Gripper finger, made as two equal layers of 3 mm. The same part should serve the left and right fingers, so 40,000 a year.

Datum: the guide pivot; x forward, y away from the opposite finger.
- Guide pivot: a 3.94 mm pin, free to turn.
- Crank pin: at x −19.5, y 9.5, an M3 thread clamped to this part.
- The finger moves without turning. When the jaws should just touch, its guide pivot is 6.6 mm from the centre line between the fingers; at the end of travel it is 4.4 mm.
- At full opening the gripper's frame comes to 4.8 mm behind the crank pin's centre.

The work is held about 27 mm ahead of the guide pivot, with up to 38 N per finger, and must not slip. Pivot play lets the tips spread slightly under load. Plain indoor use.

A flat blank that works either way up serves both hands, so one die makes all four layers of a gripper. It is stamped from 3 mm 5052-H32.

Both pivots sit in a bar 8.6 mm wide with round ends. At the end of travel the guide pivots are 8.8 mm apart, so the eyes still pass. At full opening the heel clears the frame by 0.5 mm.

The pad stands 6.5 mm towards the other finger, from 22.4 to 32 mm ahead, with six serrations 0.6 mm deep against slipping. It is toed in by 0.6°, so the pads come parallel once the grip has taken up the play.

The neck is 5.4 mm wide. With 38 N acting 22 mm ahead of it, shared by two layers, the stress is 38 × 22 / 2 / (3 × 5.4² / 6) = 29 MPa, and twice that if only this finger is jammed.

The guide pivot is reamed to 4 mm and the crank pin's hole is a close 3.1 mm. An M3 hole near the tip ties the layers together.

CAD program (CadQuery, mm):

```python
"""Finger plate."""

import math
import cadquery as cq

M3_HOLE = 3.2
CLOSE_HOLE = 3.1  # for an M3 screw that also locates its piece
CLAW_SHEET = 3
SECTOR_AT = 26.5
MODULE = 2  # of the gears that swing the cranks; their pitch radius helps to place the crank pin
FULL_TEETH = 15
CLAW_FILLET = 1.5  # inside corners of the blanks
SECTOR_SIDE = MODULE * FULL_TEETH / 2
EYE = 8.6
GUIDE_AT = 46
GUIDE_SIDE = 5.5
PIVOT_HOLE = 4
FINGER_HEEL = (SECTOR_AT - GUIDE_AT, SECTOR_SIDE - GUIDE_SIDE)
FINGER_TIP = 32
FINGER_BACK = 3.6
FINGER_NECK = -1.8
FINGER_NOSE = 7.5
TIP_SCREW = (26, -1.4)
PAD = -6.5
PAD_TOE = 0.6  # degrees in at the tip, so that the pads stand parallel once a grip has taken up the pivots' play
PAD_START = 22.4
PAD_RAMP = 4
SERRATIONS = 6
SERRATION_DEPTH = 0.6


def polar(radius, angle):
    return radius * math.cos(math.radians(angle)), radius * math.sin(math.radians(angle))


def fillet_corner(plate, x, y, radius):
    nearest = cq.selectors.NearestToPointSelector((x, y, CLAW_SHEET / 2))
    return plate.edges("|Z").edges(nearest).fillet(radius)


def outline(*corners):
    """A polygon through (x, y) or (x, y, corner radius)."""
    plate = cq.Workplane("XY").polyline([c[:2] for c in corners]).close().extrude(CLAW_SHEET)
    for x, y, radius in (c for c in corners if len(c) == 3):
        plate = fillet_corner(plate, x, y, radius)
    return plate


slant = math.degrees(math.atan2(FINGER_HEEL[1], FINGER_HEEL[0]))
step = (FINGER_TIP - PAD_START) / SERRATIONS / 2
pad = [(PAD_START + k * step, PAD - k * step * math.tan(math.radians(PAD_TOE)) + SERRATION_DEPTH * (k % 2)) for k in range(2 * SERRATIONS + 1)]
heel_back = tuple(h + o for h, o in zip(FINGER_HEEL, polar(EYE / 2, slant - 90)))
blade = outline((0, FINGER_NECK), (PAD_START - PAD_RAMP, FINGER_NECK, CLAW_FILLET), *pad, (FINGER_TIP, FINGER_BACK, FINGER_NOSE), (EYE / 2, FINGER_BACK, 2 * EYE), heel_back, FINGER_HEEL)
arm = (
    cq.Workplane("XY")
    .center(FINGER_HEEL[0] / 2, FINGER_HEEL[1] / 2)
    .slot2D(math.hypot(*FINGER_HEEL) + EYE, EYE, slant)
    .extrude(CLAW_SHEET)
)
finger = fillet_corner(blade.union(arm), EYE / 2, FINGER_NECK, CLAW_FILLET)
finger = (
    finger.faces(">Z")
    .workplane(origin=(0, 0, 0))
    .pushPoints([(0, 0)])
    .hole(PIVOT_HOLE)
    .pushPoints([FINGER_HEEL])
    .hole(CLOSE_HOLE)
    .pushPoints([TIP_SCREW])
    .hole(M3_HOLE)
)

result = finger
```
